The output shaft of a small servo takes torque from the last pinion and drives a robot's disc: 4.9 N m at stall, 75 rpm, in grease. Make 5,000 a year.

Sizes in mm along its axis, z towards the disc. Two ball bearings of 6 mm bore, with inner rings 7.8 across, sit at z -3.1 to 0.4 and z 9.9 to 13.4. The rear one locates the shaft. The front one leaves with its cover, so it must slide off. The pinion has 11 teeth, module 0.5, 20 degrees, shifted +0.5, at 11.5 centres; the ratio is 35 : 11. Its teeth run from z 0.6 to 6.6, and the gear's room is 9.25 in radius. From z 6.6 to 9.65 the wheel on the pinion's shaft turns, and its teeth come within 3.7 of the output axis.

The disc needs a standard 25-tooth spline, 5.9 across, up to z 17.9, and an M3 screw up to 6 long. A magnet carrier with a 2.95 mm stem, 2.6 long, is bonded into the rear end. Our finest hob is module 0.3, and one small mould is affordable.

A 25-tooth spline 5.9 mm across has a module near 0.22, finer than any hob here. So the shaft is metal injection moulded in 16MnCr5 with its spline, shoulders and bores. It is then tapped, the gear is hobbed and case-hardened, and the journals and their shoulders are ground.

The gear has 35 teeth, shifted -0.5 to suit the pinion, and a 5.65 mm face. Both faces are dished 1.6 mm deep. That leaves a 2.45 mm web, close to the 2.25 mm wall of the hub, and moulded steel sinters best with even sections.

The rear journal is 6.005 mm for a light press; the front is 5.995 mm, so its bearing slides. Shoulders of 7 mm stay inside the 7.8 mm inner rings, and 0.15 mm of end play remains in front.

At the spline root, 5 mm round a 3 mm thread, stall gives 229 MPa in shear. The carrier's bore is 3 mm, 3 mm deep, with room for the bond.

The part in CadQuery (millimetres):

```python
"""Output shaft."""

from math import acos, cos, degrees, pi, radians, sin, tan
import cadquery as cq


def polar(radius, angle):
    return radius * cos(radians(angle)), radius * sin(radians(angle))


EDGE = 0.2
HORN_THREAD_D, HORN_THREAD_PITCH, HORN_THREAD_TAPPED = 3, 0.5, 6  # in the spline's end, for screws up to M3 x 6
HORN_CORE_D = HORN_THREAD_D - HORN_THREAD_PITCH  # moulded right through; a longer screw stops at the thread's end
MODULE, WHEEL, ADDENDUM, BACKLASH = 0.5, 35, 0.95, 0.02
WHEEL_Z0, WHEEL_Z1 = 0.7, 6.35  # the wheel's face
PRESSURE_ANGLE, SHIFT, DEDENDUM, ROOT_ROUND = 20, 0.5, 1.25, 0.4  # the last three in modules, as the addendum is
TIP_R = MODULE * (WHEEL / 2 - SHIFT + ADDENDUM)
ROOT_R = MODULE * (WHEEL / 2 - SHIFT - DEDENDUM)
LEAD_IN = 0.3
BEARING_BORE, BEARING_WIDTH = 6, 3.5
REAR_BEARING_Z = -3.1  # 686, static rating 440 N: 370 N at stall
FRONT_BEARING_Z = 9.9  # 230 N at stall, 300 N with the force of a 100 lever
JOURNAL_FIT = 0.005
SPLINE_TEETH, SPLINE_D, SPLINE_ROOT_D = 25, 5.9, 5  # 25T servo spline
SPLINE_TIP_LAND, SPLINE_ROOT_LAND = 0.14, 0.12
SPLINE_END, SPLINE_FACE_D, SPLINE_CHAMFER, HORN_MOUTH_D = 17.9, 4.9, 0.35, 3.4
SPLINE_START = 13.6
REAR_JOURNAL_D, FRONT_JOURNAL_D = BEARING_BORE + JOURNAL_FIT, BEARING_BORE - JOURNAL_FIT
SHAFT_END, SHOULDER_D, END_PLAY = -3.2, 7, 0.15
GEAR_RIM_D, GEAR_DISH, GEAR_DISH_DRAFT = 12.4, 1.6, 0.2  # both faces are dished
STEM_D = 3
STEM_BORE_DEPTH = 3
WEB = REAR_BEARING_Z + BEARING_WIDTH


def half_tooth(radius):
    """Half the angle that an involute tooth spans at that radius, in degrees."""
    pressure, pitch_r = radians(PRESSURE_ANGLE), MODULE * WHEEL / 2
    roll = acos(min(1, pitch_r * cos(pressure) / radius))
    thickness = MODULE * (pi / 2 - 2 * SHIFT * tan(pressure)) - BACKLASH / 2
    return degrees(thickness / (2 * pitch_r) + tan(pressure) - pressure - tan(roll) + roll)


def gear_outline():
    """One tooth points along X."""
    foot = ROOT_R + ROOT_ROUND * MODULE
    radii = foot, (foot + TIP_R) / 2, TIP_R
    flank, pitch = [(r, half_tooth(r)) for r in radii], 360 / WHEEL
    outline = cq.Workplane("XY", origin=(0, 0, WHEEL_Z0)).moveTo(*polar(foot, -flank[0][1]))
    for k in range(WHEEL):
        rise, fall = ([polar(r, k * pitch + side * a) for r, a in flank] for side in (-1, 1))
        outline = (
            outline.threePointArc(rise[1], rise[2])
            .lineTo(*fall[2])
            .threePointArc(fall[1], fall[0])
            .threePointArc(polar(ROOT_R, (k + 0.5) * pitch), polar(foot, (k + 1) * pitch - flank[0][1]))
        )
    return outline.close()


def spline_outline():
    pitch, tip, root = 360 / SPLINE_TEETH, degrees(SPLINE_TIP_LAND / SPLINE_D), degrees(SPLINE_ROOT_LAND / SPLINE_ROOT_D)
    tooth = [(SPLINE_ROOT_D, root - pitch / 2), (SPLINE_D, -tip), (SPLINE_D, tip), (SPLINE_ROOT_D, pitch / 2 - root)]
    points = [polar(d / 2, k * pitch + a) for k in range(SPLINE_TEETH) for d, a in tooth]
    return cq.Workplane("XY", origin=(0, 0, SPLINE_START)).polyline(points).close()


def turned(points):
    """A round body about Z, from (diameter, z) points."""
    return cq.Workplane("XZ").polyline([(d / 2, z) for d, z in points]).close().revolve(360, (0, 0), (0, 1))


def seat(d, depth, mouth=EDGE):
    return turned([(0, 0), (d + 2 * mouth, 0), (d, -mouth), (d, -depth), (0, -depth)])


def horn_thread():
    return seat(HORN_THREAD_D, HORN_THREAD_TAPPED, (HORN_MOUTH_D - HORN_THREAD_D) / 2)


def dishes():
    """The section of the ring that is cored out of each face of the output gear."""
    return [
        [(SHOULDER_D, face), (GEAR_RIM_D, face), (GEAR_RIM_D - 2 * GEAR_DISH_DRAFT, floor), (SHOULDER_D + 2 * GEAR_DISH_DRAFT, floor)]
        for face, floor in ((WHEEL_Z0, WHEEL_Z0 + GEAR_DISH), (WHEEL_Z1, WHEEL_Z1 - GEAR_DISH))
    ]


def spline():
    foot = SPLINE_END - SPLINE_CHAMFER
    teeth = spline_outline().extrude(SPLINE_END - SPLINE_START)
    return teeth.cut(turned([(SPLINE_FACE_D, SPLINE_END), (BEARING_BORE, SPLINE_END), (BEARING_BORE, foot)]))


def output_rear_profile():
    """(diameter, z) from the rear end to the gear."""
    return [(BEARING_BORE - 2 * LEAD_IN, SHAFT_END), (REAR_JOURNAL_D, SHAFT_END + LEAD_IN), (REAR_JOURNAL_D, WEB), (SHOULDER_D, WEB), (SHOULDER_D, WHEEL_Z0)]


def output_front_profile():
    """(diameter, z) from the spline's foot to the gear."""
    shoulder = FRONT_BEARING_Z - END_PLAY
    return [(FRONT_JOURNAL_D, SPLINE_START), (FRONT_JOURNAL_D, shoulder), (SHOULDER_D, shoulder), (SHOULDER_D, WHEEL_Z1)]


shaft = turned([(0, SHAFT_END), *output_rear_profile(), *output_front_profile()[::-1], (0, SPLINE_START)])
shaft = shaft.union(gear_outline().extrude(WHEEL_Z1 - WHEEL_Z0))
for dish in dishes():
    shaft = shaft.cut(turned(dish))
shaft = (
    shaft.union(spline())
    .faces(">Z")
    .workplane(origin=(0, 0, SPLINE_END))
    .hole(HORN_CORE_D)
    .cut(horn_thread().translate((0, 0, SPLINE_END)))
    .cut(seat(STEM_D, STEM_BORE_DEPTH).rotate((0, 0, 0), (1, 0, 0), 180).translate((0, 0, SHAFT_END)))
)

result = shaft
```
